A mower's cutter motor hangs in a cup that moves up and down through a hole in the floor. This part closes the gap against water and clippings. Datum: the cup's axis; z 0 is the floor's upper face.

- Lower seat, fixed: 82 mm outside, z 2.5 to 10.
- Upper seat, on the cup: 66 mm outside, below a shoulder that stands at z 50 when the cup is near the middle of its travel. The cup is about as wide all the way down.
- A band clamp, 7 mm wide, closes on each seat and leaves 0.8 mm for this part. The upper one laps 2 mm over the shoulder, which is 67.5 mm outside and limits the squeeze.
- From there the cup moves 20 mm down and 18 mm up, and shifts up to 3 mm sideways, always to the rear.
- A turning drum stands ahead, 49.5 mm from the axis.
- It must not hold the cup up: only the cup's own weight lowers it.
- Hose jets from below (IPX6), 0 to 40 °C, five seasons. 60,000 a year.

38 mm of travel in a free height of about 35 mm calls for deep folds. The wall runs in and out between 37 and 47 mm from the axis, with four folds outward and three inward at a pitch of 9 mm. With a wall of only 1 mm they bend instead of stretching, and the cup's weight can shut them.

The outer folds stay 2 mm clear of the drum. The inner ones leave about 4 mm to the cup, more than its 3 mm sideways shift.

Each end is a plain cuff, 0.3 to 0.4 mm smaller than its seat, so it grips before the clamp closes. The clamp then squeezes the 1 mm wall to 0.8 mm, by a fifth.

EPDM stands weather, ozone and wet grass. The folds are undercut both ways, so the part is pressed between two mould halves round a core, and stripped off that while it is elastic.

The part in CadQuery (millimetres):

```python
"""Bellows, about the cup's axis. Its z counts from the ground: the datum, the floor's upper face, lies at z 104."""

import cadquery as cq

THIN = 2.5  # flange under the lower seat
HEAVY = 4  # floor
FLOOR_Z = 100
CUP_R = 33
CUP_TOP = 156
COLLAR_R, COLLAR_FLANGE, COLLAR_TOP, CUFF_TOP = 38, FLOOR_Z + HEAVY + THIN, 114, CUP_TOP - 2
BELLOWS_WALL = 1


def bellows_line():
    """The middle of its wall, run on past both ends. The folds are deep, so that the cup's own weight shuts them."""
    low, high = COLLAR_R + 3.35, CUP_R + 0.3
    folds = [(48.5 if k % 2 == 0 else 36, COLLAR_TOP + 5 + 4.5 * k) for k in range(7)]
    return [(low, COLLAR_FLANGE - 6), (low, COLLAR_TOP + 1.5), *folds, (high, CUP_TOP - 7.9), (high, CUFF_TOP + 6)]


def bellows_body(offset):
    """The room within the bellows line, grown by offset, as a thick ring."""
    points = [*bellows_line(), (20, CUFF_TOP + 6), (20, COLLAR_FLANGE - 6)]
    outline = cq.Wire.makePolygon([cq.Vector(x, 0, z) for x, z in points], close=True)
    outline = outline.fillet2D(0.9, outline.Vertices())
    return (
        cq.Workplane("XZ")
        .newObject(outline.offset2D(offset))
        .toPending()
        .revolve(360, (0, 0, 0), (0, 1, 0))
    )


# the ring between the two ends, clear of the body's inner side
span = (
    cq.Workplane("XY", origin=(0, 0, COLLAR_FLANGE))
    .circle(50)
    .circle(30)
    .extrude(CUFF_TOP - COLLAR_FLANGE)
)

result = bellows_body(BELLOWS_WALL / 2).intersect(span).cut(bellows_body(-BELLOWS_WALL / 2))
```
